A control box of 2 mm sheet has a removable rear panel, held by six M5 x 8 screws. Something inside the box must receive each screw.

Measured from the inner face of the box's top or bottom wall, the screw's axis is 28 mm away. The panel is 1.5 mm thick and lies flat on your part. The panel leans 3° with the box's rear, so the walls aren't quite square to it. Don't reach more than 45 mm from the wall or 15 mm behind the panel, where cables run.

Service people open the box often, with gloves on and no way to hold a nut behind. Allow 100 N of push on the panel at one screw. We need 1,200 a year.

Since nobody can reach behind the panel, the thread has to be in the part itself. A flat tab of 5 mm S235, laser-cut and welded by its foot to the wall, does that with no fold. An M5 thread gets six turns in 5 mm, and the screw reaches 6.5 mm past the panel, so all of them are used.

The tab is 30 mm wide and 38 mm long, with the hole 28 mm from the foot and 5 mm radii on the free corners. The push gives 100 × 28 / (30 × 5² / 6) = 22 MPa at the foot.

I leave the foot square. Against a wall that is 3° out, it gapes by 0.3 mm over the thickness, and the weld fills that. So one shape serves at the top and at the bottom.

CAD program (build123d, mm):

```python
"""Panel tab."""

from build123d import *

TAB_T, TAB_W, TAB_L, TAB_HOLE = 5, 30, 38, 28


def outline(points, radius=0):
    """A polygon with one radius at all corners, or with a radius as the third number of a corner."""
    with BuildSketch() as sketch:
        Polygon(*[p[:2] for p in points], align=None)
        for p in points:
            if r := (p[2] if len(p) > 2 else radius):
                fillet(sketch.vertices().sort_by_distance((p[0], p[1], 0))[0], r)
    return sketch.sketch


shape = outline([(-TAB_W / 2, 0), (TAB_W / 2, 0), (TAB_W / 2, TAB_L, 5), (-TAB_W / 2, TAB_L, 5)])
t = TAB_T
holes = [(0, TAB_HOLE, 5)]

with BuildPart() as part:
    with BuildSketch():
        add(shape)
        for x, y, d in holes:
            with Locations((x, y)):
                Circle(d / 2, mode=Mode.SUBTRACT)
    extrude(amount=t / 2, both=True)

result = part.part
```
